A rack drawer's sheet-metal tray has to hang on a ball slide at its left side, and this part brings the tray's weight to the slide's moving rail. Measure x from the outer face of the drawer's left skirt (rail toward −x), y from the drawer's front and z from the bottom of the rack unit: the tray's underside is at z = 2, its wall stands 1.25 inside the skirt's face, the skirt ends at z = 3.7 and the deck's top is at z = 16, while M3 screws pass from the 457 mm rail into the drawer at y = 45, 320, 395 and 445, z = 10.3. It bears half the drawer and half a 100 N palm load, about 95 N, in a dry machine room, must stay above z = 0, the lowest that the drawer may reach, and is needed 3,000 times a year.

The tray's floor should rest on something, not hang on its own 1 mm walls alone. An angle does this: its foot lies under the tray and its upright is clamped between skirt and rail by the four M3 screws, which pass the load on.

- **Material:** 1.5 mm DC01 steel. Under the tray there are 2 mm down to the drawer's lower limit, so the foot leaves 0.5.
- **Foot:** 11 mm wide overall, reaching 8.25 mm under the tray's wall. Spread along its 457 mm, 95 N at a 6 mm lever bends it with only about 3 MPa.
- **Upright:** 15 mm high, ending at z = 15.5, just below the deck's top. It backs the rail between the screws, which are up to 275 mm apart.
- **Bend:** 1.5 mm inside radius. It ends at z = 3.5, so the skirt at 3.7 clears it and lies flat on the upright.
- **Holes:** 3.4 mm at the four screws.

It is a laser-cut strip with one bend, powder-coated.

CAD program (OpenSCAD, mm):

```openscad
// Carrier left.

$fn = 96;

BRACKET_T = 1.5;
BRACKET_R = 1.5;
M3_CLEAR = 3.4;
SLIDE_L = 457;
SLIDE_Z = 10.3;
DECK_SCREWS_Y = [45, 320];
HOOD_SCREWS_Y = [395, 445];
TRAY_Z = 2;
CARRIER_W = 11;
CARRIER_H = 15;

t = BRACKET_T;
edge = BRACKET_T + BRACKET_R;
z = TRAY_Z - BRACKET_T;

function bend(r, angles) =
    [for (a = angles) [edge - t + r * cos(a), z + edge + r * sin(a)]];

module angle() {
    step = 360 / $fn;
    translate([0, SLIDE_L, 0])
        rotate([90, 0, 0])
            linear_extrude(SLIDE_L)
                polygon(concat(
                    [[CARRIER_W - t, z]],
                    bend(edge, [for (i = [0 : $fn / 4]) 270 - i * step]),
                    [[-t, z + CARRIER_H], [0, z + CARRIER_H]],
                    bend(BRACKET_R, [for (i = [0 : $fn / 4]) 180 + i * step]),
                    [[CARRIER_W - t, TRAY_Z]]
                ));
}

module screw_holes() {
    for (y = concat(DECK_SCREWS_Y, HOOD_SCREWS_Y))
        translate([0, y, SLIDE_Z])
            rotate([0, 90, 0])
                cylinder(h = 4 * t, d = M3_CLEAR, center = true);
}

difference() {
    angle();
    screw_holes();
}
```
